Each foot of a roller conveyor is to be held to a concrete floor through a separate plate, because the bought foot has no holes for floor anchors.

- The foot is a disc of 80 mm diameter with a 7 mm thick rim. Two M5 × 12 screws, 60 mm apart across its middle, come down through the rim.
- The plate lies flat on the floor, so nothing may stick out underneath.
- Four M8 anchors hold it. Their washers are 16 mm across, and a socket must fit over their 13 mm nuts beside the disc.
- The foot may be lifted with about 220 N when someone leans on the conveyor.
- It is mopped round daily.
- Quantity: 1,600 a year.

The screws come from above and end over concrete, so the plate itself must carry their thread. The M5 × 12 screws reach 5 mm past the rim. A 6 mm plate takes all of that and keeps the tips off the floor.

Anchor holes of 9 mm sit 116 × 76 mm apart, 69 mm from the middle. Their washers then clear the 80 mm disc by about 21 mm, enough for a socket. With 12 mm from each hole to the edges, the plate comes to 140 × 100 mm.

A 220 N lift bends it between screws and anchors by 110 × 28 = 3.1 N m, about 5 N/mm².

The blank is laser-cut from stainless 304, and the two threads are drilled and tapped afterwards.

CAD program (OpenSCAD, mm):

```openscad
// Foot pad.

$fn = 96;

clearance = 9; // M8
pad = [140, 100, 6];
pad_screws = 60;
pad_screw_hole = 5;
pad_edge = 12;
pad_corner = 4;
eps = 0.01;

module drilled(diameter, depth) {
    translate([0, 0, -eps])
        cylinder(d = diameter, h = depth + 2 * eps);
}

module slab(length, width, thick, corner) {
    linear_extrude(thick)
        offset(r = corner)
            square([length - 2 * corner, width - 2 * corner], center = true);
}

module pad_anchors() {
    for (x = [-1, 1], y = [-1, 1])
        translate([x * (pad.x / 2 - pad_edge), y * (pad.y / 2 - pad_edge), 0])
            children();
}

module foot_pad() {
    difference() {
        slab(pad.x, pad.y, pad.z, pad_corner);

        for (x = [-1, 1])
            translate([x * pad_screws / 2, 0, 0])
                drilled(pad_screw_hole, pad.z);

        pad_anchors()
            drilled(clearance, pad.z);
    }
}

foot_pad();
```
